- Ends the opening stroke of a 150 mm caliper, and keeps the depth rod in its groove near the tail.
- Sits on the beam's back. Datum: the tail face and the beam's centreline.
- The beam is 16 mm wide, with an open groove 4.2 mm wide along its centreline.
- Two M2 × 4 screws come through the beam from the front, 5 mm from the tail and 4.5 mm each side of centre. They reach 2.3 mm beyond the back and must not stick out behind.
- The slider's 1.5 mm thick floor slides along the back. At an opening of 150 mm its end is 10.8 mm from the tail, and it must be free to get there.
- Stopping force: 50 N from the thumb.
- Coolant. 50,000 a year.

The plate holds the threads, so the hard beam needs only plain holes. It is DC01, blanked, drilled, tapped and nickel plated.

Its thickness of 2.66 mm takes the screws' full 2.3 mm, over five pitches, and keeps their ends 0.36 mm below the surface. It also stands well above the 1.5 mm floor that strikes it.

At 7 mm long and centred on the screws, its front face is 8.5 mm from the tail. The slider therefore stops 2.3 mm after the 150 mm mark. A width of 15.5 mm spans the groove and stays inside the beam's edges. The 50 N puts only 25 N on each screw.

The plate is symmetrical, so it fits any way round. The corners have a 1.5 mm radius.

The model, in FreeCAD:

```python
"""Stop plate. The origin is midway between the screws, 5 mm from the beam's tail, on the outer face; x runs along the beam, z towards its back."""

import FreeCAD as App
import Part
from FreeCAD import Vector

STOP_PITCH = 9
STOP_L, STOP_W, STOP_T, STOP_R = 7, 15.5, 2.66, 1.5
STOP_SCREW = dict(d=2, pitch=0.4, length=4, head=3, high=1.1, slot=0.5)
STOP_YS = (-STOP_PITCH / 2, STOP_PITCH / 2)

plate = Part.makeBox(STOP_L, STOP_W, STOP_T, Vector(-STOP_L / 2, -STOP_W / 2, 0))
upright = [
    e for e in plate.Edges
    if abs(e.Vertexes[0].Z - e.Vertexes[-1].Z) > STOP_T / 2
]
plate = plate.makeFillet(STOP_R, upright)

holes = [
    Part.makeCylinder(STOP_SCREW["d"] / 2, STOP_T + 2, Vector(0, y, -1))
    for y in STOP_YS
]
result = plate.cut(holes)
Part.show(result)
```
